- Connects a mixer's tray to the crank pin that drives it round a 4 mm circle, at up to 2,500 rpm. The tray doesn't rotate.
- Datum: the tray's underside, on the bearing's axis.
- Bearing 6003, 17 × 35 × 10 mm, from 5 to 15 mm below the tray. The pin ends 4.5 mm below the tray.
- The drive's 24 mm flange, 2 mm off this axis, has its top 18 mm below the tray. Round the flange's axis turns a counterweight of 48 mm radius, its top 21 mm below the tray.
- The tray is 2.5 mm sheet with four 5.5 mm holes on a 48 mm circle, at 45° to its sides. Screws come from above.
- The piece circles inside a fixed 72 mm opening.
- 281 N, whose direction turns steadily round the outer ring. No weight passes through the bearing.
- Up to 70 °C at the bearing.
- 600 a year; light, since it adds to the shaken mass.

Moving mass counts here, so the holder is 6061 aluminium, turned from bar with the seat finished in one chucking.

The load travels round the outer ring, which would creep in a loose seat. The bore is 0.022 mm tight: at 70 °C aluminium outgrows the steel ring by 11 × 10⁻⁶ × 35 × 50 = 0.019 mm, and on a ring of full size a little grip remains. But a ring may be 0.011 mm under size, and at 70 °C that one would be 0.008 mm loose and creep. So the ring is pressed in with a high-strength bearing retaining compound good for 100 °C, spread thinly in the bore and kept off the seals. To hold a small ring to the hot bore, the bond must stretch some 2.5 mm of steel by 0.008 mm. That takes at most 206,000 × 0.008 / 35 × 2.5 / 17.5 = 6.7 N/mm², and the load adds 281 / (35 × 10) = 0.8. Such a compound holds about 25 N/mm² on steel, and half of that would do on aluminium. A worn bearing is replaced together with its holder. A 2 mm shoulder stops the ring above, a circlip in a 37 mm groove below.

The seat is blind. A 3 mm roof closes it toward the tray, so a leak through the tray's floor can't drip into the bearing, and it clears the pin's end by 1.5 mm.

At 60 mm across, the body leaves 4 mm to the fixed opening at the orbit's widest. That puts 4 mm of metal between the seat and the four M5 threads. The threads start from the top and end above the circlip's groove.

The part in CadQuery (millimetres):

```python
"""Bearing holder, mouth down: z = 0 is its lower face, and the tray's underside lies at z = 19."""

from math import cos, radians, sin
import cadquery as cq

PITCH = {3: 0.5, 4: 0.7, 5: 0.8, 6: 1, 10: 1.5}
EDGE = 0.5  # broken edge


def ring(r, count, start=0):
    return [(r * cos(a := radians(start + 360 * k / count)), r * sin(a)) for k in range(count)]


HOLDER_FIT = 0.022  # the ring is bonded in as well: at 70 C a small one would be loose
LARGE = (17, 35, 10)
LARGE_CLIP = (37, 1.6, 4)
LEDGE = 2  # shoulder behind an outer ring
HOLDER_D, HOLDER_H, HOLDER_DEPTH, HOLDER_SCREWS, HOLDER_TAP = 60, 19, 16, ring(24, 4, 45), 11.5


def blind(body, spots, face, thread, depth):
    """Tapped holes under a face, drilled three pitches deeper than the thread."""
    core, deep = thread - PITCH[thread], depth + 3 * PITCH[thread]
    body = body.faces(face).workplane(origin=(0, 0, 0)).pushPoints(spots).hole(thread, depth)
    return body.faces(face).workplane(origin=(0, 0, 0)).pushPoints(spots).hole(core, deep)


def seat_profile(bearing, fit, clip, count, depth):
    """Bore for ball bearings behind a circlip, as (radius, depth) from the mouth."""
    r, (recess, width, mouth) = (bearing[1] - fit) / 2, clip
    floor = mouth + count * bearing[2]
    return [(r + EDGE, 0), (r, EDGE), (r, mouth - width), (recess / 2, mouth - width), (recess / 2, mouth), (r, mouth), (r, floor), (r - LEDGE, floor), (r - LEDGE, depth)]


def turned(profile, plane="XZ"):
    """Revolves (radius, height) points about the upright axis of a plane."""
    return cq.Workplane(plane).polyline(profile).close().revolve(360, (0, 0, 0), (0, 1, 0))


def rod_profile(d, h):
    return [(d / 2 - EDGE, 0), (d / 2, EDGE), (d / 2, h - EDGE), (d / 2 - EDGE, h)]


holder = turned([*rod_profile(HOLDER_D, HOLDER_H), (0, HOLDER_H), (0, HOLDER_DEPTH), *seat_profile(LARGE, HOLDER_FIT, LARGE_CLIP, 1, HOLDER_DEPTH)[::-1]])
holder = blind(holder, HOLDER_SCREWS, ">Z", 5, HOLDER_TAP)

result = holder
```
